- Lifts one corner of a 55 g quadcopter; turns anticlockwise seen from above.
- Datum: the motor's front face, z up along the shaft.
- Shaft: 1.0 mm, plain, ends at z 5. A boss 3 mm across stands round it to z 0.5.
- Surroundings: a fixed cap up to z 0.8 with a 5.8 mm eye; flat struts with their tops at z 0; a duct from z -0.9 to 7.1, whose bore is 50.6 mm at z 4.4 and widens above.
- Thrust: 0.14 N in hover at 17,500 rpm, 0.3 N at 26,000 rpm.
- Torque: up to 2.5 mN m while spinning up.
- Owners replace it at home, and it meets damp and warm air.
- The moulder cannot fill polycarbonate below 1 mm.
- 60,000 a year.

Thin blades must survive knocks, and the hub must hold 2.5 mN m on a plain shaft. Polycarbonate is out, since the blades thin from about 1.1 mm near the hub to 0.7 at the tip. PA6 fills that and is tough.

The diameter is 48 mm, which leaves about 1.3 mm to the duct. Three blades of 36 mm pitch do not overlap seen from above, so a plain mould opens along the shaft. The trailing edge stays 0.55 mm thick so that it fills.

The bore is 0.95 mm, ±0.03, and grips the shaft behind a wide lead-in. The estimated hold is 3.7 mN m when damp and warm, still to be tested. Nylon swells, so the part takes up moisture before it is pressed on. The bore is blind and 4 mm deep. The shaft bottoms in it with the 3.6 mm stem at z 1, half a millimetre clear of the motor's boss.

The model, in CadQuery:

```python
"""Propeller CCW. Here z = 0 is the stem's lower end, 1 mm above the motor's front face; MOTOR_TOP and PROP_Z are heights in the whole craft."""

import math
import cadquery as cq

MOTOR_TOP = 22.4
SHAFT_OUT = 5
PROP_D, PROP_PITCH, PROP_Z = 48, 36, 23.4
HUB_D, HUB_BOTTOM, DOME_Z, HUB_TOP = 5.4, 1.4, 8, 11.2
STEM_D = 3.6
PROP_BORE, PROP_GRIP, PROP_MOUTH = 0.95, 3.6, 1.5  # behind its lead-in the bore grips the 1 mm shaft, also once the nylon has swollen; it takes up moisture before it is pressed on
PROP_BORE_L = MOTOR_TOP + SHAFT_OUT - PROP_Z  # the shaft bottoms, so that the stem stays clear of the motor
BLADE_TAIL, BLADE_NOSE, BLADE_CAMBER = 0.55, 0.12, 0.04  # the parting's land lies on the round nose; the trailing edge is the thinnest that fills
BLADE = [  # radius, leading edge, trailing edge, height of the chord's middle, thickness
    (1.7, 1.9, -1.9, 4.9, 1.2),
    (4.5, 3.2, -3.1, 4.6, 1.1),
    (8, 3.7, -3.8, 4.2, 1.0),
    (12, 3.6, -3.7, 4, 0.9),
    (16, 3.2, -3.4, 3.8, 0.8),
    (20, 2.6, -2.7, 3.9, 0.75),
    (24.4, 1.8, -1.8, 4, 0.7),
]
BLADE_STEEPEST = 40


def blade_curve(row, side):
    """Bezier points of a section's back (1), face (-1) or camber line (0), from the thin trailing edge to the round nose."""
    radius, lead, trail, height, thick = row
    slope = min(PROP_PITCH / (2 * math.pi * radius), math.tan(math.radians(BLADE_STEEPEST)))
    upright, width = math.hypot(1, slope), lead - trail
    belly = (thick - (BLADE_TAIL + BLADE_NOSE) / 8) * 2 / 3
    rises = [(0, side * BLADE_TAIL / 2), (0.5, side * 0.8 * belly + BLADE_CAMBER * width * upright * 9 / 4), (1, side * 1.2 * belly), (1, side * BLADE_NOSE / 2)]
    return [(trail + width * at, height + width * slope * (at - 0.5) + rise * upright) for at, rise in rises]


def blade():
    sections = []
    for row in BLADE:
        back, face = blade_curve(row, 1), blade_curve(row, -1)
        section = (
            cq.Workplane("YZ", origin=(row[0], 0, 0))
            .bezier(back)
            .lineTo(*face[-1])
            .bezier(face[::-1])
            .close()
        )
        sections.append(section.val())
    return cq.Workplane(obj=cq.Solid.makeLoft(sections))


wing = blade()
blades = (
    wing
    .union(wing.rotate((0, 0, 0), (0, 0, 1), 120))
    .union(wing.rotate((0, 0, 0), (0, 0, 1), 240))
    .intersect(cq.Workplane("XY").circle(PROP_D / 2).extrude(HUB_TOP))
)
hub = (
    cq.Workplane("XZ")
    .polyline([
        (0, HUB_TOP), (0, PROP_BORE_L), (PROP_BORE / 2, PROP_BORE_L), (PROP_BORE / 2, PROP_BORE_L - PROP_GRIP),
        (PROP_MOUTH / 2, 0), (STEM_D / 2 - 0.1, 0),
        (STEM_D / 2, HUB_BOTTOM - 1), (HUB_D / 2, HUB_BOTTOM), (HUB_D / 2, DOME_Z),
    ])
    .bezier([(HUB_D / 2, DOME_Z), (HUB_D / 2, DOME_Z + 1.5), (HUB_D / 4, HUB_TOP), (0.5, HUB_TOP)])
    .close()
    .revolve(360, (0, 0, 0), (0, 1, 0))
)

result = blades.union(hub)
```
